A lift motor sits on a carbon tube, and the two need a streamlined cover in two halves. This is the upper half; four go on each aircraft, 600 a year.

Take the parting plane as height 0, and lengths from the motor's middle toward the wing. The tube, 25 across, has its axis at -4.5. The motor is 79 across, leans 3° sideways about the tube's axis, and rises out of the cover from height 16 up. Its mount reaches 24 from its middle, and 52 toward the wing. At 230 the cover meets a fairing 48 wide that stands 20 above the plane. Two formers inside, at 52 and 226, give it support, and a band laps the joint with the lower half.

The mount carries all thrust, so the cover sees only air at 25 m/s, the rotor's wash, rain and hands. Cables pass beside the tube. It must be light, as it hangs far out on the boom.

With 600 a year and almost no load, thin formed sheet is right: polycarbonate, 0.9 mm thick in the finished cover, which takes knocks without cracking. It is painted.

The halves part at the widest line, so every wall leans inward from the rim and the shell lifts straight off its mould. The rim stays 0.09 above the parting plane, half of the bond line.

Round the motor the cover is 94 wide and 21 high, which clears the mount and leaves room for cables. It runs to a small closed nose, 8 wide, 62 ahead of the motor's middle, and narrows behind to the 48 of the next fairing, where it stops 0.2 short.

The motor's well is a hole of 84, routed after forming. That is 2.5 larger than the motor all round. At the height of the cover's top the 3° lean shifts the motor by 1.3, so at least 1.1 stays clear.

CAD program (build123d, mm):

```python
"""Upper arm shell. The parting plane is at z = 276 here, and y runs from the motor's middle toward the wing."""

import math
from bisect import bisect
from functools import cache
from build123d import *

ADD, CUT, KEEP = Mode.ADD, Mode.SUBTRACT, Mode.INTERSECT
SEAM = 0.2  # a skin stands this far off its parting or its neighbour
PARTING = 0.09  # half the bond line between two skins
ARM_L = 230
ARM_Z, ARM_WALL = 276, 0.9  # the arm's shells part at its widest line
ARM = tuple((y, half, ARM_Z - high, ARM_Z + high, n) for y, half, high, n in (
    (-62, 4, 3.5, 2.2), (-58, 14, 10, 2.4), (-49, 27, 16, 2.8), (-35, 39, 19.5, 3.4), (-15, 46, 21, 3.8), (5, 47, 21, 3.8),
    (25, 43, 21, 3.8), (42, 35, 21, 3.4), (60, 28, 20.5, 3), (90, 24, 20, 2.5), (ARM_L, 24, 20, 2.5)))
POD_WELL = 84
POD_PLATE = (56, 60)
POD_PLATE_Y = -5


def block(xs, ys, zs, mode=ADD):
    """A box between two values on each axis."""
    with Locations(tuple(sum(pair) / 2 for pair in (xs, ys, zs))):
        Box(*(abs(b - a) for a, b in (xs, ys, zs)), mode=mode)


@cache
def faired(rows, count=1200):
    """Rows at fine, even steps on curves that pass through the given ones and never overshoot them."""
    steps = [math.hypot(b[0] - a[0], max(abs(v - u) for u, v in zip(a[1:4], b[1:4]))) for a, b in zip(rows, rows[1:])]
    rates = [[(v - u) / h for u, v in zip(a, b)] for a, b, h in zip(rows, rows[1:], steps)]
    slopes = [rates[0], *([2 * p * q / (p + q) if p * q > 0 else 0 for p, q in zip(a, b)] for a, b in zip(rates, rates[1:])), rates[-1]]
    fine = []
    for i in range(count):
        s, k = i * sum(steps) / (count - 1), 0
        while k < len(steps) - 1 and s > steps[k]:
            s, k = s - steps[k], k + 1
        t, h = s / steps[k], steps[k]
        fine.append(tuple((1 + 2 * t) * (1 - t) ** 2 * a + t * (1 - t) ** 2 * h * p + t * t * (3 - 2 * t) * b + t * t * (t - 1) * h * q
                          for a, b, p, q in zip(rows[k], rows[k + 1], slopes[k], slopes[k + 1])))
    return fine


def row_index(rows, at):
    return min(max(bisect(faired(rows), (at,)), 1), len(faired(rows)) - 1)


def row_at(rows, at):
    k = row_index(rows, at)
    a, b = faired(rows)[k - 1:k + 1]
    return tuple(u + (v - u) * (at - a[0]) / (b[0] - a[0]) for u, v in zip(a, b))


def stations(rows, start, end, count, crowd=1):
    """Places from start to end that lie evenly along the body's outline, or crowd toward the start."""
    i, j = row_index(rows, start), row_index(rows, end)
    return [start, *(faired(rows)[round(i + (j - i) * (k / (count - 1)) ** crowd)][0] for k in range(1, count - 1)), end]


def oval(rows, y, wall=0):
    """Half width, middle height, half height and fullness of a body at y, a wall's thickness under its surface."""
    here, next_to = row_at(rows, y), row_at(rows, y + 0.5)
    half, low, high = (here[i] + sign * wall * math.hypot(1, 2 * (next_to[i] - here[i])) for i, sign in ((1, -1), (2, 1), (3, -1)))
    return half, (low + high) / 2, (high - low) / 2, here[4]


def oval_point(half, middle, height, n, turn):
    r = (abs(math.cos(turn)) ** n + abs(math.sin(turn)) ** n) ** (-1 / n)
    return half * r * math.cos(turn), middle + height * r * math.sin(turn)


def oval_points(half, middle, height, n, count=28):
    return [oval_point(half, middle, height, n, math.pi + 2 * math.pi * k / count) for k in range(count)]


def closed_spline(points):
    return Wire([Edge.make_spline([Vector(p) for p in points], periodic=True, parameters=list(range(len(points) + 1)))])


@cache
def hull(rows, start, end, wall=0, count=8, crowd=1):
    """The body along y from start to end, or the room inside a wall."""
    return Solid.make_loft([closed_spline([(x, y, z) for x, z in oval_points(*oval(rows, y, wall))]) for y in stations(rows, start, end, count, crowd)])


def arm_body(wall=0):
    return hull(ARM, ARM[0][0] + wall, ARM_L + wall, wall, 40, 1.3)


def arm_opening(face):
    """The motor's well in the upper shell (1), the controller's window in the lower one."""
    with BuildSketch() as opening:
        if face > 0:
            Circle(POD_WELL / 2)
        else:
            with Locations((0, POD_PLATE_Y)):
                RectangleRounded(POD_PLATE[0] + 0.8, POD_PLATE[1] + 0.8, 5.4)
    return opening.sketch


face = 1

with BuildPart() as shell:
    add(arm_body())
    add(arm_body(ARM_WALL), mode=CUT)
    block((-60, 60), (-70, ARM_L - SEAM), (ARM_Z + face * PARTING, ARM_Z + face * 30), KEEP)
    extrude(arm_opening(face), amount=400, mode=CUT)

result = shell.part
```
